- Holds a thin filter in the cover of a robot vacuum's dust box, also while the box is tipped out.
- Datum: middle of the filter, at the lower edge of the cover's wall; mm.
- Filter: fleece 94 × 81 × 1, corners 8, with a hole 39 across at (0, 9.5). It is bonded under the frame; air rises through it.
- Cover's wall: same outline, 1.3 thick; the frame seats against its edge from below.
- Two sprung ears on the cover at y ±41.9, each with a window 4.6 wide, open from 1.55 below the datum to 1.5 above.
- Air duct of the box: presses up on the fleece in a ring of radius 21 to 22 about the hole; six ribs of the cover push back from above.
- Flow 2 l/s; suction up to about 160 Pa. Clean fleece passes 1.5 m/s at 200 Pa.
- 200,000 a year.

The fleece is limp, so suction would draw it up into the cover. A grid of bars 1.2 mm wide backs it, five one way and two the other. They leave 45 cm² open, and at 2 l/s the air passes at 0.44 m/s.

Round the hole the frame has a solid ring 4 mm wide. The duct presses the fleece against it, which keeps dirty air out of the clean side.

The frame is a flat ABS moulding 1.4 mm thick. Its underside is plain, so the fleece bonds all over. On top a slanted lip leads it inside the cover's wall. Suction then pulls the frame onto its seat. It acts on the bars and rim too, 56 cm² between the wall and the duct. Clean fleece takes about 60 Pa at this flow, which gives 0.3 N; as it clogs, the pull rises to 0.9 N at 160 Pa.

Two lugs 4 mm wide reach 42.35 mm from the middle and catch in the ears' windows by about 0.4 mm. That holds it while the box is emptied, with no screws or loose parts.

CAD program (FreeCAD, mm):

```python
"""Filter frame. The pad is bonded under it with its dirty side down; suction draws the pad on the bars, and the frame on the cover's wall.

z = 0 is the frame's underside; the brief's datum lies at (0, 20.5, 1.4) here.
"""

import math
import FreeCAD as App
import Part
from FreeCAD import Vector

BLOWER = (0, 30)
FILTER_L, FILTER_W, FILTER_Y, FILTER_R, FILTER_HOLE_R = 94, 81, 20.5, 8, 19.5
FRAME_T = 1.4
FRAME_BARS_X = (-32, -16, 0, 16, 32)
FRAME_BARS_Y = (0, 30)
LUG_W = 4
LUG_CATCH = 0.4
EAR_GAP = 1.4


def filter_outline(grow=0, z=0):
    x, y, r = FILTER_L / 2 + grow, FILTER_W / 2 + grow, FILTER_R + grow
    y0, y1 = FILTER_Y - y, FILTER_Y + y
    up = Vector(0, 0, 1)
    return Part.Wire([
        Part.makeLine(Vector(-x + r, y0, z), Vector(x - r, y0, z)),
        Part.makeCircle(r, Vector(x - r, y0 + r, z), up, 270, 360),
        Part.makeLine(Vector(x, y0 + r, z), Vector(x, y1 - r, z)),
        Part.makeCircle(r, Vector(x - r, y1 - r, z), up, 0, 90),
        Part.makeLine(Vector(x - r, y1, z), Vector(-x + r, y1, z)),
        Part.makeCircle(r, Vector(-x + r, y1 - r, z), up, 90, 180),
        Part.makeLine(Vector(-x, y1 - r, z), Vector(-x, y0 + r, z)),
        Part.makeCircle(r, Vector(-x + r, y0 + r, z), up, 180, 270),
    ])


def filter_prism(grow, z0, z1, slope=0):
    """Extrudes the filter's outline from z0 to z1; it narrows on the way by the slope."""
    if not slope:
        return Part.Face(filter_outline(grow, z0)).extrude(Vector(0, 0, z1 - z0))
    inset = (z1 - z0) * math.tan(math.radians(slope))
    return Part.makeLoft([filter_outline(grow, z0), filter_outline(grow - inset, z1)], True, True)


EAR_Y = FILTER_W / 2 + EAR_GAP


def frame_openings():
    bars = [Part.makeBox(1.2, FILTER_W, FRAME_T, Vector(x - 0.6, FILTER_Y - FILTER_W / 2, 0)) for x in FRAME_BARS_X]
    bars += [Part.makeBox(FILTER_L, 1.2, FRAME_T, Vector(-FILTER_L / 2, y - 0.6, 0)) for y in FRAME_BARS_Y]
    ring = Part.makeCylinder(FILTER_HOLE_R + 4, FRAME_T, Vector(*BLOWER, 0))
    hole = Part.makeCylinder(FILTER_HOLE_R, FRAME_T, Vector(*BLOWER, 0))
    return [filter_prism(-2.6, 0, FRAME_T).cut(bars + [ring]), hole]


frame = filter_prism(0, 0, FRAME_T)
ear_reach = EAR_Y + 0.05 + LUG_CATCH
ears = Part.makeBox(LUG_W, 2 * ear_reach, FRAME_T, Vector(-LUG_W / 2, FILTER_Y - ear_reach, 0))
frame = frame.fuse(ears).removeSplitter()

# lip that leads it into the wall
lip = filter_prism(-1.45, FRAME_T, FRAME_T + 1.5, 8).cut(filter_prism(-2.5, FRAME_T, FRAME_T + 1.5, -8))
frame = frame.fuse(lip).removeSplitter()

for opening in frame_openings():
    frame = frame.cut(opening)

result = frame.removeSplitter()
Part.show(result)
```
